- One of two hinge supports for the lid of a laboratory instrument. It carries the hinge pin and stops the lid at 122°.
- Datum: pin axis, at the middle of the knuckle; x along the pin, y forward, z up, in mm.
- Pin: steel, 3 × 24, knurled; it must not creep out.
- Lid: two ears with outer faces 16.7 apart. Fully open, each ear has an upright flat at y 7.5, from z 0 to −11. The lid's rear edge swings beneath the pin, out to radius 16.9.
- Case: trough floor at z −25, free from y −16.9 to 16.6, with blind 2.3 mm holes at (±16, 11).
- Load: 10 N pushing the open lid backward, 185 mm from the pin. Shared by two knuckles, that is 10 × 185 / 2 = 925 N·mm each.
- Spilt water and ethanol collect in the trough.
- 3,000 a year.

At 3,000 a year this small support is worth a mould. A pressed pin strains its bore for good, and ethanol can crack strained ABS, so I use PA6 with 30% glass. The 2.92 mm bore grips the 3 mm knurled pin.

Two lugs, 3.4 mm thick at the foot, stand just outside the lid's ears with about 0.2 mm of play on each side. A wall joins them in front and catches the ears' flats. The ears press right beside the lugs, so the wall is hardly bent. It starts 7.35 mm from the axis at the floor, and its 0.6° of draft brings it to 7.5 mm where the flats touch.

An opening through both lugs reaches 17.5 mm below the pin and clears the lid's edge, at radius 16.9, by 0.6 mm.

Pushed backward, the knuckle tips about its heel, which lies 25 mm behind the screws. Its 5 N share of the push also acts 25 mm above the floor, so they take (925 + 5 × 25) / 25 = 42 N together. Without the long heel that pull would rise.

CAD program (OpenSCAD, mm):

```openscad
// Knuckle. Two lugs carry a hinge pin; the flats of the lid's ears stop on the wall between them.
// Drawn at its height and depth in the instrument: the pin's axis lies at y = 133, z = 205.

$fn = 96;

WALL = 3;
TOP = 215;
RIDGE_Y = 133;
HOOD_Y = 147.5;
HINGE_Z = 205;
TROUGH_Z = 180;
LUG_OFFSET = 10;
EAR_R = 7.5;
KNUCKLE_HOLES = [[-16, 144], [16, 144]];
DRAFT = 0.6;

front = HOOD_Y + 1.9;
eps = 0.01;

// A block that narrows by the draft on its way up.
module block(x0, x1, y0, y1, z0, z1) {
    w = x1 - x0;
    d = y1 - y0;
    taper = 2 * (z1 - z0) * tan(DRAFT);
    translate([(x0 + x1) / 2, (y0 + y1) / 2, z0])
        linear_extrude(height = z1 - z0, scale = [1 - taper / w, 1 - taper / d])
            square([w, d], center = true);
}

// The same with upright edges rounded to r at the foot.
module rounded_block(x0, x1, y0, y1, z0, z1, r) {
    h = z1 - z0;
    hull()
        for (x = [x0 + r, x1 - r], y = [y0 + r, y1 - r])
            translate([x, y, z0])
                cylinder(h = h, r1 = r, r2 = r - h * tan(DRAFT));
}

// A [y, z] profile with rounded corners, extruded along x about the middle.
module side_prism(points, width, r) {
    rotate([90, 0, 90])
        linear_extrude(height = width, center = true)
            offset(r = r) offset(delta = -r)
                polygon(points);
}

// Room for the lid's tail, and the pin's bore.
module knuckle_throat() {
    side_prism([
        [110, 187.5], [139, 187.5], [139, 194],
        [134.5, HINGE_Z - 4.5], [110, HINGE_Z - 4.5]
    ], 120, 2);
    translate([0, RIDGE_Y, HINGE_Z])
        rotate([90, 0, 90])
            cylinder(h = 120, d = 2.92, center = true);
}

module lugs() {
    intersection() {
        for (x = [-LUG_OFFSET, LUG_OFFSET]) {
            block(x - 1.7, x + 1.7, RIDGE_Y - 5, front, TROUGH_Z, TOP);
            block(x - 1.7, x + 1.7, RIDGE_Y - 14, front, TROUGH_Z, 187.5);
        }
        side_prism([
            [110, 170], [160, 170], [160, 205],
            [RIDGE_Y - 3, HINGE_Z + 5.5], [110, 187]
        ], 60, 4);
    }
}

difference() {
    union() {
        lugs();
        block(-LUG_OFFSET, LUG_OFFSET, RIDGE_Y + EAR_R - 0.15, RIDGE_Y + EAR_R + 3, TROUGH_Z, HINGE_Z - 7);
        rounded_block(-20.5, 20.5, RIDGE_Y + 5, front, TROUGH_Z, TROUGH_Z + WALL, 1.5);
    }
    knuckle_throat();
    for (p = KNUCKLE_HOLES)
        translate([p[0], p[1], TROUGH_Z - eps])
            cylinder(h = WALL + 2 * eps, d = 3.2);
}
```
